Side plate of a drone's fuselage frame. Plates stand in pairs, inner faces 132 mm apart. Positions are y/z in mm: forward, and up from the floor.

- Legs: bushes Ø23 at 1300/720, −200/720, each also in a boss Ø80, 6 thick, bonded outside the plate with six rivets on Ø64; shafts Ø12 at 1010/775, 90/775; Ø16 at 680/865, 420/865. One plate takes up to 8.4 kN from a leg.
- Wing: M12 at 260/865, 740/865; spar underside z 923.
- Boom pins Ø20: −660/900, −340/900.
- Battery, 30 kg at 9.4 g: M8 at 1480/975, 1860/975. Inverter: M5 at 2020/930, 2140/930.
- Firewall: y 2207, 10 thick; M6 at 2184/878, 2184/922.
- Bulkheads: y 1960, 1376, 958, −272, −302 astride the top edge; 532 and −706 tenoned.
- Deck riveted along z 911, edge angle and door hinges along z 640.
- Equipment, M4 patterns: 1170/910 (218×144), 1170/775 (150), 1520/890 (176×96), 1740/890 (84×84).
- Four Ø15 cable holes.
- Salt air. Eight yearly.

Almost every neighbour needs a hole at an exact place in one plane, so a flat plate does the whole job. A water jet cuts outline and windows, since a laser would leave fine cracks along the edges of 7075; seats, rivet holes and threads follow in a drill jig.

The plate is 4 mm 7075-T6, anodised against the salt air. Chamfers leave 3.2 mm of a bush seat, so a leg's worst load on it is 8.4 kN / (23 × 3.2) = 114 MPa even if the boss took none, about a quarter of the alloy's yield. The battery at 9.4 g pulls 2.8 kN, or 0.7 kN on each of the four screws in a pair of plates.

It is 2.92 m long and up to 384 mm deep, and tapers toward the firewall and the boom. Under the wing its top edge drops to z 920, 3 mm below the spar. Four windows with 25 mm corners take out metal between the load points.

Tenons at both ends pass into firewall and rear bulkhead. Pairs of small lugs on the top edge locate the bulkheads that sit astride it. The deck and edge angle stiffen the long edges.

The model, in build123d:

```python
"""Keel. Carries the legs, the battery and the avionics, and joins the boom to the wing."""

import math
from build123d import *

LEAD_IN = 0.4  # chamfer at both ends of a seat
UPPER, LOWER = 1, -1
AXIS_Z = 900  # thrust line, boom and tailplane
HATCH_Y = 950
BELLY_Y = 1380
BOOM_Y = -300
FIN_Y = -1330  # filled seam between the shells of boom and fin
KEEL_T = 4
FIREWALL_Y, FIREWALL_T = 2207, 10
HATCH_SCREW_Y = {"arch": HATCH_Y + 8, "well": BELLY_Y - 4, "nose": 1960, "firewall": FIREWALL_Y + 1}  # each in the edge of that bulkhead
SIDE_SCREW_Y = {"boom": -272, "middle": 532, "arch": HATCH_SCREW_Y["arch"], "well": BELLY_Y - 7}
CHARGE_Y = 1540
TENON, SLOT_PLAY, SHEET_PLAY = 80, 0.15, 1  # play a side for a keel in a slot, and for laminate as it is sold; paste fills it
BULKHEADS = {"nose": (HATCH_SCREW_Y["nose"], 12), "well": (HATCH_SCREW_Y["well"], 18), "arch": (HATCH_SCREW_Y["arch"], 12),
             "middle": (SIDE_SCREW_Y["middle"], 8), "boom": (SIDE_SCREW_Y["boom"], 16),
             "joint": (BOOM_Y - 2, 12), "keel end": (-706, 12), "boom 1": (FIN_Y, 12), "boom 2": (-1900, 8), "tail": (-2330, 10), "fin": (-2490, 10)}  # y, thickness
ASTRIDE, KEEL_LUG = ("nose", "well", "arch", "boom", "joint"), 4  # these bulkheads sit on the keels' uncut upper edges, each between two lugs
FORMER_T, MIDDLE_TENON, MIDDLE_TENON_Z, FORMER_TENON_Z = 12, 40, 790, 730
KEEL_FRONT = FIREWALL_Y - FIREWALL_T / 2
KEEL_BOTTOM = [(-700, 715), (-286, 630), (-200, 622), (1386, 622), (1960, 728), (KEEL_FRONT, 820)]
DECK_Z, DECK_T, DECK_FLANGE = 898, 2, 22
KEEL_TOP = [(KEEL_FRONT, 975), (1980, 1000), (930, 1000), (840, DECK_Z + DECK_FLANGE), (-100, DECK_Z + DECK_FLANGE), (-200, 930), (-700, 930)]
DECK_RIVETS = (-240, -130, -20, 90, 205, 795, 900, 1020, 1340)
DECK_RIVET_Z = 911
RIVET_HOLE = 4.1
LONGERON, LONGERON_AT, LONGERON_RIVETS = (30, 3, 1620), (550, 658), (0, 140, 280, 420, 560, 690, 790)  # angle: leg, wall, length; middle and top; each way
CLEAT_GAUGE = 18
CLEAT_BOLTS = (-22, 22)
KEEL_END_Z = 830
KEEL_WINDOWS = [(-40, 715, 150, 80), (300, 740, 280, 120), (760, 740, 320, 120), (1160, 700, 150, 54)]
KEEL_WAYS, KEEL_WAY = {"inverter": (2080, 900), "coil": (1984, 974), "probe": (1660, 722), "charge": (CHARGE_Y, 716)}, 15  # for cables
WING_BOLTS = [(260, 865), (740, 865)]  # M12
BOOM_PINS = (-660, -340)
LEG_Y = {"front": 1300, "rear": -200}
LEG_Z = 720
TRUNNION = 20
TRUNNION_BUSH = (23, 30, 1.5)
CROSS_SHAFT = 12
JACK_SHAFT = 16
KEEL_BOSS, BOSS_RIVETS = (80, 6), (64, 6)  # outside a keel at each trunnion: diameter and thickness; pitch circle and count
BRACE_HUB = (290, 55)
JACK_ANCHOR = (620, 145)
DOOR_HINGE = (62, 616)
DOOR_HINGE_Y = (-80, 620, 1180)
LEAF_HOLES = (40, 24)
PACK_SCREWS = [(1480, 975), (1860, 975)]
INVERTER_SCREWS = [(2020, 930), (2140, 930)]
BAYS = {"power": ((1170, 910), (218, 144)), "charger": ((1170, 775), (150, 0)), "computer": ((1520, 890), (176, 96)), "gyro": ((1740, 890), (84, 84))}


def mix(a, b, t):
    return tuple(p + (q - p) * t for p, q in zip(a, b))


def outline(*runs):
    """A flat face inside runs of points: a spline through each run, and a line across each gap between two."""
    runs = [[Vector(*p) for p in run] for run in runs]
    edges = []
    for run, after in zip(runs, runs[1:] + runs[:1]):
        if len(run) > 1:
            edges.append(Edge.make_spline(run, parameters=list(range(len(run)))) if len(run) > 2 else Edge.make_line(*run))
        if (run[-1] - after[0]).length > 1e-6:
            edges.append(Edge.make_line(run[-1], after[0]))
    return Face(Wire(edges))


def flat(*runs):
    """The same in the plane of a sketch, facing up."""
    face = outline(*runs)
    return face if face.normal_at().Z > 0 else -face


def corners(points):
    return flat(*([p] for p in points))


def grid(centre, pitch):
    return sorted({(centre[0] + i * pitch[0] / 2, centre[1] + j * pitch[1] / 2) for i in (-1, 1) for j in (-1, 1)})


def polar(diameter, count, first=0):
    return [(diameter / 2 * math.cos(a), diameter / 2 * math.sin(a)) for k in range(count) for a in [math.radians(first + 360 * k / count)]]


def lead_ins(piece, *seats):
    """Chamfers both ends of the piece's bores of these diameters; it is called inside the piece's builder."""
    mouths = [edge for edge in piece.edges().filter_by(GeomType.CIRCLE) if edge.is_closed and round(2 * edge.radius, 3) in seats]
    if mouths:
        chamfer(mouths, LEAD_IN)


def clear(thread, wide=False):
    """The clearance hole for a screw; wide where bonded pieces lie between one hole and the next."""
    return {8: 9, 12: 13}[thread] if wide else {3: 3.4, 4: 4.5, 5: 5.5, 6: 6.6, 8: 8.2, 12: 12.2}[thread]


def plate(sketch, thick, *seats):
    """A flat piece, centred on the plane of its sketch; seats are the diameters of its reamed holes."""
    with BuildPart() as piece:
        extrude(sketch, amount=thick / 2, both=True)
        lead_ins(piece, *seats)
    return piece.part


def keel_top(y):
    return next(mix(a, b, (y - a[0]) / (b[0] - a[0]))[1] for a, b in zip(KEEL_TOP, KEEL_TOP[1:]) if y >= b[0])


LONGERON_HOLES = sorted({way * y for y in LONGERON_RIVETS for way in (1, -1)})


def leg_point(leg, point):
    """A point of a leg's drawing, in the fuselage: (y, z)."""
    return LEG_Y[leg] + point[0] * (1 if leg == "rear" else -1), LEG_Z + point[1]


KEEL_RIVETS = {DECK_T: [(y, DECK_RIVET_Z) for y in DECK_RIVETS], LONGERON[1]: [(LONGERON_AT[0] + y, LONGERON_AT[1] - CLEAT_GAUGE) for y in LONGERON_HOLES],
               KEEL_BOSS[1]: [(y + a, LEG_Z + b) for y in LEG_Y.values() for a, b in polar(*BOSS_RIVETS)]}  # by the wall that they hold
KEEL_CLEAT_BOLTS = [(KEEL_FRONT - CLEAT_GAUGE, AXIS_Z + z) for z in CLEAT_BOLTS]
HINGE_HOLES = {side: [p for y in DOOR_HINGE_Y for p in grid((y, DOOR_HINGE[1] + side * LEAF_HOLES[1]), (LEAF_HOLES[0], 0))] for side in (UPPER, LOWER)}  # in keel and door


def keel_holes():
    return {TRUNNION_BUSH[0]: [leg_point(leg, (0, 0)) for leg in LEG_Y], CROSS_SHAFT: [leg_point(leg, BRACE_HUB) for leg in LEG_Y], JACK_SHAFT: [leg_point(leg, JACK_ANCHOR) for leg in LEG_Y],
            clear(12, wide=True): WING_BOLTS, TRUNNION: [(y, AXIS_Z) for y in BOOM_PINS], clear(8, wide=True): PACK_SCREWS, clear(5): INVERTER_SCREWS, clear(6): KEEL_CLEAT_BOLTS,
            clear(4): HINGE_HOLES[UPPER], KEEL_WAY: list(KEEL_WAYS.values()), RIVET_HOLE: [p for row in KEEL_RIVETS.values() for p in row], 4: [p for bay in BAYS.values() for p in grid(*bay)]}  # M4


(end_y, end_t), nose_y = BULKHEADS["keel end"], FIREWALL_Y
with BuildSketch(Plane.YZ, mode=Mode.PRIVATE) as keel:
    add(corners(KEEL_BOTTOM + KEEL_TOP))
    for y, z, thick, high in ((nose_y, AXIS_Z, FIREWALL_T - 0.5, MIDDLE_TENON), (end_y, KEEL_END_Z, end_t, TENON)):
        with Locations((y - math.copysign(1, y), z)):
            Rectangle(thick + 1.5, high)
    for y, thick in (BULKHEADS[name] for name in ASTRIDE):
        with Locations(grid((y, keel_top(y)), (thick + 2 * SHEET_PLAY + KEEL_LUG, 0))):
            SlotOverall(3 * KEEL_LUG, KEEL_LUG, rotation=90)
    for z, thick in ((MIDDLE_TENON_Z, BULKHEADS["middle"][1]), (FORMER_TENON_Z, FORMER_T)):
        with Locations((BULKHEADS["middle"][0], z)):
            RectangleRounded(thick + 2 * SHEET_PLAY, MIDDLE_TENON + 2 * SLOT_PLAY, SHEET_PLAY, mode=Mode.SUBTRACT)
    for y, z, wide, high in KEEL_WINDOWS:
        with Locations((y, z)):
            RectangleRounded(wide, high, 25, mode=Mode.SUBTRACT)
    for d, places in keel_holes().items():
        with Locations(places):
            Circle(d / 2, mode=Mode.SUBTRACT)

result = plate(keel.sketch, KEEL_T, TRUNNION_BUSH[0], TRUNNION, CROSS_SHAFT, JACK_SHAFT)
```
